A battery tower's plinth stands on four screwed feet under thin sheet channels. This part goes between a channel and the nut of one foot.

- The channel is bent from 2 mm steel, 49 mm wide over its webs, with outer bend radii of 4 mm. Its flat underside has a 17.5 mm hole on the centre line for the M16 foot.
- The nut is a DIN 929 M16 weld nut, 24 mm across flats. Its collar, 18.7 mm in diameter and 1.8 mm high, must centre it on the foot's axis.
- The tower weighs up to 600 kg. On an uneven floor two feet may carry it all, 3 kN each.
- The load must reach both webs, not hang on the channel's floor.
- Nothing may project beyond the channel's sides.
- 8,000 a year, for a dry room.

The load enters at the middle and must leave at two webs 47 mm apart, so this is a short, thick beam.

I blank it from 6 mm S355, 60 × 48 mm. As a simple beam it sees 3,000 × 47/4 = 35,000 N mm. Beside the hole 41.2 mm of width is left, with a section modulus of 247 mm³, which gives 143 MPa. A 3 mm plate would reach 570 MPa, beyond the steel's 355 MPa yield.

At 48 mm wide it reaches under both webs and stays 0.5 mm inside each side of the channel. Its long edges lie under the channel's bend radii, which leaves a natural groove for the weld.

The 18.8 mm hole takes the nut's collar with 0.1 mm of play and clears the M16 screw. Hole and outline are cut in one stroke, so the hole stays true to the edges. The corners are rounded to 5 mm.

The model, in FreeCAD:

```python
"""Foot plate. Centres a DIN 929 weld nut by its collar, and leads the foot's load out to both webs of its bearer"""

import FreeCAD as App
import Part
from FreeCAD import Vector

BEARER_W = 49
FOOT_PLATE_L, FOOT_PLATE_W, FOOT_PLATE_T = 60, BEARER_W - 1, 6
WELD_NUT_HOLE = 18.8

plate = Part.makeBox(FOOT_PLATE_L, FOOT_PLATE_W, FOOT_PLATE_T, Vector(-FOOT_PLATE_L / 2, -FOOT_PLATE_W / 2, 0))
corners = [e for e in plate.Edges if e.BoundBox.ZLength > FOOT_PLATE_T / 2]
plate = plate.makeFillet(5, corners)
plate = plate.cut(Part.makeCylinder(WELD_NUT_HOLE / 2, FOOT_PLATE_T))

result = plate
Part.show(result)
```
